This part holds and seals a sliding gas probe above a ball valve. The datum is the valve's top face. It screws into the valve's Rp3/4 port, 12.5 mm deep when made up.

The probe has a polished 18 mm stem. Near its tip is a 19.6 mm stop ring, whose top is 50.3 mm above the tip. When the probe is raised, the ring must land here with the tip at least 2 mm above the ball, whose crown is 15 mm below the datum. Gas pushes the probe out with 636 N.

At the upper end an M27 x 1.5 nut, with 9 mm of thread, drives a slit collet into this part with 5.6 kN. The collet tapers 15° a side, from 23 to 19.5 mm. The stem must stay sealed when the nut is eased.

Gas: 25 bar, proof 37.5 bar, -40 to 200 °C. We need 3,000 a year.

The ring's landing place sets the length. A 20.5 mm bore runs 50 mm up from the lower end, then steps to an 18.3 mm land. The step is 37.5 mm above the valve, so the raised tip clears the ball by 2.2 mm. The land overlaps the ring by 0.65 mm a side.

I turn the body from cold-drawn 32 mm hexagon bar in 316, which resists the gas and gives the spanner flats. Two grooves, 22.1 mm across and 3.3 mm wide, take 18 x 2.5 O-rings squeezed 18%. They lie below the collet, so the nut has no part in sealing.

The mouth is a 15° cone, 22.4 mm wide, inside the M27 thread. With friction of 0.15 the collet spreads it with 12.8 kN. That averages 180 MPa of hoop stress, and more at the 1.25 mm rim, against 205 for annealed 316 when cold, but only about 150 at 200 °C. So in annealed bar a hot mouth is overloaded by 20% and yields. I therefore order the bar cold-drawn, with a yield of at least 350 MPa. If heat takes the same share of that, 350 x 150 / 205 = 256 MPa is left at 200 °C, 1.4 times the average stress. The rim may have nothing in hand: the collet presses on about 356 mm² with 12,800 / 356 = 36 MPa, and a rim left to itself would bear 36 x 11.2 / 1.25 = 323 MPa. The thicker wall below takes some of that, but I can't say how much. This is the weak place, and tightening must be tested.

The part in FreeCAD (millimetres):

```python
"""Seal body. z runs up from its lower end, which lies 12.5 mm below the valve's top face."""

import FreeCAD as App
import Part
from FreeCAD import Vector
import math


class Thread:
    def __init__(self, d, pitch, relief, angle=60):  # relief: width of the groove at its end
        self.d, self.pitch, self.relief, self.angle = d, pitch, relief, angle


R34 = Thread(26.44, 1.814, 3, 55)  # ISO 7-1: taper R3/4 studs, wedged into Rp3/4 ports at 70 N m with PTFE thread sealant
TAPER = 1 / 16
GAUGE_L = 9.5
M27 = Thread(27, 1.5, 3)
BORE = 20.5
SEAL_AF, SEAL_HEX, SEAL_L = 32, (15, 69), 84  # cold-drawn 316 hexagon bar, yield at least 350 MPa, for the mouth's sake
LAND_D, STOP_Z, CONE_D, CONE_ANGLE = 18.3, 50, 22.4, 15
STEM_RING_Z = (58.5, 65)
GLAND_D = 22.1
GLAND_W = 3.3


def stud(thread, tip, shoulder):
    """Outline (diameter, z) of a male thread from its chamfered tip to its relief groove."""
    root, way = round(thread.d - 1.5 * thread.pitch, 1), math.copysign(1, shoulder - tip)
    end = shoulder - way * thread.relief
    return [(thread.d - 1.4 * thread.pitch, tip), (thread.d, tip + way * 0.7 * thread.pitch), (thread.d, end), (root, end), (root, shoulder)]


def taper_stud(length):
    """Outline of an R3/4 thread from its chamfered tip at z = 0."""
    tip_d, lead = R34.d - GAUGE_L * TAPER, 1.2
    return [(tip_d - 2 * lead, 0), (tip_d + lead * TAPER, lead), (tip_d + length * TAPER, length)]


def section(outside, inside):
    """Half section between two outlines that run the same way."""
    points = [Vector(d / 2, 0, z) for d, z in outside + inside[::-1]]
    return Part.Face(Part.makePolygon(points + points[:1]))


def hexagon(across, low, high):
    """Hexagon bar, two flats facing y."""
    radius = across / 2 / math.cos(math.radians(30))
    points = [Vector(radius * math.cos(math.radians(a)), radius * math.sin(math.radians(a)), low) for a in range(0, 360, 60)]
    return Part.Face(Part.makePolygon(points + points[:1])).extrude(Vector(0, 0, high - low))


def corners(across, low, high):
    """Outline that chamfers both ends of a hexagon at 30 degrees."""
    return [(across - 1, low), (across + 7, low + 2.3), (across + 7, high - 2.3), (across - 1, high)]


def cone_depth(d):
    return (CONE_D - d) / 2 / math.tan(math.radians(CONE_ANGLE))


SEAL_THREAD = SEAL_HEX[0] - 2
SEAL_LOW = taper_stud(SEAL_THREAD) + [(24.2, z) for z in (SEAL_THREAD, SEAL_HEX[0])] + corners(SEAL_AF, *SEAL_HEX)[:2]
SEAL_HIGH = stud(M27, SEAL_L, SEAL_HEX[1]) + corners(SEAL_AF, *SEAL_HEX)[:1:-1]
SEAL_CONE = [(CONE_D, SEAL_L), (LAND_D, SEAL_L - cone_depth(LAND_D)), (LAND_D, STOP_Z)]
SEAL_MOUTH = [(BORE + 1, 0), (BORE, 1.5)]

profile = section(SEAL_HIGH + SEAL_LOW[::-1], SEAL_CONE + [(BORE, STOP_Z)] + SEAL_MOUTH[::-1])
body = profile.revolve(Vector(0, 0, 0), Vector(0, 0, 1), 360)
body = body.common(hexagon(SEAL_AF, 0, SEAL_L))
for z in STEM_RING_Z:
    body = body.cut(Part.makeCylinder(GLAND_D / 2, GLAND_W, Vector(0, 0, z - GLAND_W / 2)))

result = body.removeSplitter()
Part.show(result)
```
